- Guides a coupling cord at the middle joint of a prosthetic finger, so that the cord does not rub on the joint.
- It turns on a fixed, hardened 3 mm pin, in a recess 8.1 mm across. Measured from the finger's centre plane, the recess floor is at 1.8 and the fork's cheek at 3.5.
- The cord is 1 mm braid. At the next joint it passes 3.5 mm from the pin's axis, measured to the cord's middle, and both joints must bend by equal angles.
- Cord pull: up to 200 N, slow and back and forth through 90° at most.
- No lubrication after assembly; dry indoor use.
- Four in each hand, 200 a year.

Equal angles need equal levers, so the cord's middle has to run at 3.5 mm here too. With a 1 mm cord the groove's floor is at 3.0 mm radius. The groove is round, to fit the braid, and the rim stands 0.3 above its floor, which makes the roller 6.6 across.

Width comes from the gap between recess and cheek: 1.7 mm, less 0.2 of play, gives 1.5.

The bore is 3.04 on the 3 mm pin. If the cord wrapped half way round, it would load the bore with 400 N, or 400 / (3 × 1.5) = 89 MPa. That is too much for a plain polymer bush of this width, so the roller is phosphor bronze, turned complete from bar. Movement is slow and short, but it runs dry at high pressure, and its wear has to be tested.

The model, in CadQuery:

```python
"""Joint roller. Its outer face, toward the fork's cheek, is z = 0; with the roller on the recess floor, the finger's centre plane is z = -3.3."""

import cadquery as cq

CORD_D = 1

front = 3.5  # lever of the coupling cord on the roller, equal to the next joint's back lever times their ratio
pin = (3, 14)  # diameter and length

BUSH_PLAY = 0.04
ROLLER_W = 1.5
ROLLER_RIM = 0.3

hole, rim = (pin[0] + BUSH_PLAY) / 2, front - CORD_D / 2 + ROLLER_RIM
groove = (
    cq.Workplane("XZ")
    .moveTo(front, -ROLLER_W / 2)
    .circle(CORD_D / 2)
    .revolve(360, (0, 0, 0), (0, 1, 0))
)

result = cq.Workplane("XY").circle(rim).circle(hole).extrude(-ROLLER_W).cut(groove)
```
